A servo motor's encoder needs a watertight cover at its rear end. Coordinates: z to the rear from the joint, x and y from the axis as seen from the rear, y up, in mm.

- It fits over a spigot 51.96 across and 3 long with an O-ring, and is held by M2.5 screws at (-15.8, 26.3) and quarter turns. The housing that bears the spigot ends at the joint in a square 58.4 across, its corners recessed by 10; it tapers to that from 59.4, at 1 degree a side over its length of 29.5.
- Tie screw heads, 5.5 across, stand 1 proud of the joint at (15.8, 26.3) and quarter turns.
- Inside: a clamp plate 38.6 across from z = 4.5 to 7, then a steel cup to be bonded in, 37.6 across, 22.5 long, corner radius 5, its closed end at z = 30.5. A 9 mm hole in the cup's upper side, at z = 17.3, passes the receptacle's wires.
- On top: a receptacle 13 x 17 on a flat at y = 23.4, z = 17.3, with a 6.8 spigot and a 7 x 1 O-ring. M1.6 screws sit 6.7 ahead and behind; M2 plug screws at x = -4.6, z = 23.5 and x = 4.6, z = 11.1. Pull: 50 N.
- The plug's cable leaves forwards over the top.
- Yearly need: 30,000.

The cover is a deep closed cup on a square flange, so it is die cast in A380, with taper inside and out. The cup runs from 43 to 41.8 outside and from 39.4 to 37.9 inside. That clears the clamp plate by 0.3 and holds the steel cup closely at the far end. Its walls are about 2 thick.

The 7 mm flange is bored 52 and 3.8 deep for the spigot, and drilled 2.7 for its screws. Pockets 2 deep clear the tie screws' heads.

A pedestal on the cup gives the receptacle a milled flat. A 7 mm hole lets the wires in, and a seat 9.7 across and 0.8 deep squeezes the O-ring by a fifth. The threads there are blind, 2.4 deep, and leave about 1.5 of wall, so no screw opens a leak. A 45 degree notch in the flange's top edge makes way for the cable.

The model, in CadQuery:

```python
"""Encoder cover."""

from math import radians, tan
import cadquery as cq

STOCK = 0.5  # machining stock on the castings
CLEARANCE = {1.6: 1.8, 2: 2.2, 2.5: 2.7, 3: 3.4}
BODY = 59.4
FLAT = 39.4
EDGE_R = 2
RECESS_R = 4
BODY_LENGTH = 133.5
HOUSING_AT = 71.5
COVER_AT = 101
CORNER = (15.8, 26.3)  # tie screws here, a quarter turn apart; the cover's screws at the mirrored places
HEAD_ROOM_R = 3.2
HEAD_ROOM = 2
LEAD_IN = 0.3
GROOVE_DEPTH = 0.8
FLANGE_DRAFT = 2
HOUSING_DRAFT = 1
REAR_SPIGOT_D = 52
COVER_FLANGE, COVER_NOTCH = 7, (12, 16, 2.2)
CUP_D, CUP_R, CUP_BORE, CUP_END, COVER_SEAT = (43, 41.8), 6.5, (39.4, 37.9), 2, 3.8
PEDESTAL_Y, PEDESTAL_W, PEDESTAL_FACE, HARNESS_HOLE, SEAL_SEAT = 23.4, 14, 19, 7, 9.7
SIGNAL_AT = 118.3
SIGNAL_BASE = (13, 17, 1.2)
SIGNAL_SCREWS, SIGNAL_PLUG_SCREWS, SIGNAL_THREAD = [(0, 6.7), (0, -6.7)], [(4.6, 6.2), (-4.6, -6.2)], 2.4


def tapered(size, length, draft):
    return size - 2 * length * tan(radians(draft))


def pinwheel(x, y):
    return [(x, y), (-y, x), (-x, -y), (y, -x)]


COVER_SCREWS = pinwheel(-CORNER[0], CORNER[1])


def body_outline(across=BODY):
    """The square with recessed corners that the housing and this cover share."""
    flat = FLAT + across - BODY
    reach = across / 2 - 1
    inner = cq.selectors.BoxSelector((-reach, -reach, -1), (reach, reach, 1))
    return (
        cq.Sketch()
        .rect(across, flat)
        .rect(flat, across)
        .clean()
        .vertices(inner)
        .fillet(RECESS_R - (across - BODY) / 2)
        .reset()
        .vertices(-inner)
        .fillet(EDGE_R + (across - BODY) / 2)
        .reset()
    )


def head_rooms(z, height):
    """Open corners for the heads of the tie screws."""
    size = 14
    shift = size / 2 - HEAD_ROOM_R
    return (
        cq.Workplane("XY", origin=(0, 0, z))
        .pushPoints(pinwheel(CORNER[0] + shift, CORNER[1] + shift))
        .rect(size, size)
        .extrude(height)
        .edges("|Z")
        .fillet(HEAD_ROOM_R)
    )


def to_axis(side):
    """All that lies between a turned contour and the axis."""
    return (
        cq.Workplane("XZ")
        .polyline([*side, (0, side[-1][1]), (0, side[0][1])])
        .close()
        .revolve(360, (0, 0, 0), (0, 1, 0))
    )


def mouth(d, z, way):
    """The lead-in of a bore that runs from z along way."""
    return [(d / 2 + LEAD_IN, z), (d / 2, z + way * LEAD_IN)]


def top_face(y, z=0, x=0):
    """A workplane on the upper side of a piece that lies along the shaft."""
    return cq.Workplane(cq.Plane(origin=(x, y, z), xDir=(-1, 0, 0), normal=(0, 1, 0)))


HOUSING_LENGTH = COVER_AT - HOUSING_AT
COVER_LENGTH = BODY_LENGTH - COVER_AT
COVER_BORE = [*mouth(REAR_SPIGOT_D, 0, 1), (REAR_SPIGOT_D / 2, COVER_SEAT)]


def encoder_cover_casting():
    across, floor = tapered(BODY, HOUSING_LENGTH, HOUSING_DRAFT), COVER_LENGTH - CUP_END
    narrow, wide, drop = COVER_NOTCH

    flange = (
        cq.Workplane("XY")
        .placeSketch(body_outline(across))
        .extrude(COVER_FLANGE, taper=FLANGE_DRAFT)
        .faces(">Z")
        .edges()
        .fillet(0.8)
    )
    # for the plug's cable
    notch = (
        cq.Workplane(cq.Plane(origin=(0, across / 2 - drop, COVER_FLANGE), xDir=(1, 0, 0), normal=(0, 1, -1)))
        .workplane(offset=-1)
        .polyline([(-narrow / 2, 0), (-wide / 2, -drop), (wide / 2, -drop), (narrow / 2, 0)])
        .close()
        .extrude(6)
    )
    cup = to_axis([(CUP_D[0] / 2, COVER_FLANGE), (CUP_D[1] / 2, COVER_LENGTH)]).edges(">Z").fillet(CUP_R)
    pedestal = (
        cq.Workplane("XY", origin=(0, PEDESTAL_Y + 0.8 - 3, COVER_FLANGE))
        .placeSketch(cq.Sketch().rect(PEDESTAL_W, 6).vertices().fillet(0.9).reset())
        .extrude(SIGNAL_AT - COVER_AT + SIGNAL_BASE[1] / 2 - COVER_FLANGE, taper=1.2)
    )
    # the edges where the cup and the pedestal stand on the flange
    roots = cq.selectors.BoxSelector(
        (-22, -22, COVER_FLANGE - 0.1), (22, 25, COVER_FLANGE + 0.1), boundingbox=True
    )
    inside = [
        (REAR_SPIGOT_D / 2 - 0.25, -STOCK),
        (REAR_SPIGOT_D / 2 - 0.6, COVER_SEAT - STOCK),
        (CUP_BORE[0] / 2, COVER_SEAT - STOCK),
        (CUP_BORE[1] / 2, floor),
    ]
    return (
        flange.cut(notch)
        .union(cup)
        .union(pedestal)
        .edges(roots)
        .fillet(0.6)
        .cut(to_axis(inside).edges(">Z").fillet(CUP_R - CUP_END))
        .cut(head_rooms(-STOCK, HEAD_ROOM + STOCK))
    )


cover = (
    encoder_cover_casting()
    .cut(to_axis(COVER_BORE))
    .cut(cq.Workplane("XY").pushPoints(COVER_SCREWS).circle(CLEARANCE[2.5] / 2).extrude(COVER_FLANGE))
)

# face, lead hole and O-ring seat for the encoder receptacle, and blind threads for it and for its plug
signal = top_face(PEDESTAL_Y, SIGNAL_AT - COVER_AT)
cover = (
    cover.cut(signal.rect(PEDESTAL_W + 2, PEDESTAL_FACE).extrude(2))
    .cut(signal.circle(HARNESS_HOLE / 2).extrude(-7))
    .cut(signal.circle(SEAL_SEAT / 2).extrude(-GROOVE_DEPTH))
)
for d, places in ((1.6, SIGNAL_SCREWS), (2, SIGNAL_PLUG_SCREWS)):
    cover = cover.cut(signal.pushPoints(places).circle(d / 2).extrude(-SIGNAL_THREAD))

result = cover
```
